A wire rod turns on a crank pin and must not slide off its free end. Design what keeps it on.

The pin is a plain steel dowel, 2 mm across, standing 4 mm out of a flat boss; that boss face is datum. The rod's eye lies against the boss. It is 0.7 mm thick and 3.6 mm outside, and needs 1.5 mm of room along the pin so that it never binds. Your part may use the rest of the pin, and there is free space beyond it.

It goes round with the crank at 200 rpm and sees only light rubbing. The pin has no groove or thread. It goes on after the rod, by hand, and must end in the right place without a gauge. Weight on the crank has to be balanced, so keep it small. 50,000 a year.

A push-on cap needs nothing from the pin but its plain end. TPU stretches and grips without cracking, and it slides quietly against the wire.

The pin stands out 4 mm and the eye needs 1.5 mm, so the cap's blind bore is 2.5 mm deep. Pushed on until its floor meets the pin's end, it leaves exactly that room; it can't be driven against the eye.

The bore is 1.8 mm for a 2 mm pin, with a 0.3 mm lead-in to start it by hand. Outside it is 4 mm at the mouth, wider than the 3.6 mm eye. The floor is 1 mm thick, close to the side wall, and the closed end is rounded.

A slight taper lets it leave a simple two-plate mould.

The part in FreeCAD (millimetres):

```python
"""Rod retainer. The mouth lies on z = 0."""

import math

import FreeCAD as App
import Part
from FreeCAD import Vector

DRAFT = 1
LEAD_IN = 0.3
PIN_L = 8
RETAINER_D, RETAINER_BORE, RETAINER_FLOOR = 4, 1.8, 1  # a cap, pushed on until its floor meets the crank pin's end
EYE_ROOM = 1.5  # left between crank boss and cap
PIN_DEPTH = 4
RETAINER_DEPTH = PIN_L - PIN_DEPTH - EYE_ROOM
RETAINER_L = RETAINER_DEPTH + RETAINER_FLOOR

DOWN = Vector(0, 0, -1)

end_r = RETAINER_D / 2 - RETAINER_L * math.tan(math.radians(DRAFT))
cap = Part.makeCone(RETAINER_D / 2, end_r, RETAINER_L, Vector(0, 0, 0), DOWN)
end_edges = [e for e in cap.Edges if e.CenterOfMass.z < -RETAINER_L + 0.01]
cap = cap.makeFillet(RETAINER_FLOOR, end_edges)

bore = Part.makeCylinder(RETAINER_BORE / 2, RETAINER_DEPTH, Vector(0, 0, 0), DOWN)
lead_in = Part.makeCone(RETAINER_BORE / 2 + LEAD_IN, RETAINER_BORE / 2, LEAD_IN, Vector(0, 0, 0), DOWN)
cap = cap.cut(bore).cut(lead_in)

result = cap
Part.show(result)
```
